The lid of a steel air box, on which a robot's lamp tower stands. Datum: the tower's axis at the lid's upper face, with x pointing rearward. Below, the box's steel side walls run from x -114 to 114, their outer faces at y ±95. Above lies the lamp plate. It has eight grooves in its underside, 34 mm wide, from radius 53 to 133 mm, the first along x and the rest every 45 degrees. The lid must feed them with air from the box and close them from below. Eight M6 bolts come down midway between the grooves, at radius 70. Cables and a little air rise in the middle. The deck of the robot's hood surrounds the lamp plate with a round opening of 309 mm, its underside 6 mm above the lid.

A camera bracket hangs below on M4 screws at (-126, ±75); the camera's housing begins at x -141. A 160 N side push acts 865 mm above the lid. 400 a year.

The push makes 138 Nm at the lid. Over eight bolts at 70 mm radius, the hardest pulled takes about 490 N. I tap the bolts straight into the lid, and 8 mm of steel gives eight turns of M6. Thin sheet would need nuts inside a closed box.

Steel S235 welds to the side walls. The lid is laser cut, and its threads are then drilled and tapped.

Each groove gets a 28 mm air hole at radius 70, inside the groove's width. Between such a hole and the next M6 thread, 10 mm of plate remains. A 40 mm hole in the middle, lined with a grommet, passes the cables and meters the air beside them.

The outline is a disc of 159 mm radius, cut off at x ±136. That still covers the grooves' ends at 133 mm, and leaves 5 mm to the camera's housing.

The model, in build123d:

```python
"""Pedestal top."""

import math
from build123d import *

DECK_OPENING = 309
PEDESTAL_T = 8
PEDESTAL_TOP_X = 136
BYPASS_HOLE = 40
CAMERA_BRACKET_SCREWS = [(-126, -75), (-126, 75)]
LAMPS = 8
AIR_HOLE = 28
MAST_BOLT_R = 70


def polar(r, angle):
    return r * math.cos(math.radians(angle)), r * math.sin(math.radians(angle))


MAST_BOLTS = [polar(MAST_BOLT_R, 22.5 + 45 * k) for k in range(8)]
AIR_HOLES = [polar(MAST_BOLT_R, 360 / LAMPS * k) for k in range(LAMPS)]

with BuildPart() as top:
    with BuildSketch():
        Circle(DECK_OPENING / 2 + 4.5)
        Rectangle(2 * PEDESTAL_TOP_X, 400, mode=Mode.INTERSECT)
        for d, places in ((BYPASS_HOLE, [(0, 0)]), (AIR_HOLE, AIR_HOLES), (6, MAST_BOLTS), (4, CAMERA_BRACKET_SCREWS)):
            with Locations(*places):
                Circle(d / 2, mode=Mode.SUBTRACT)
    extrude(amount=-PEDESTAL_T)

result = top.part
```
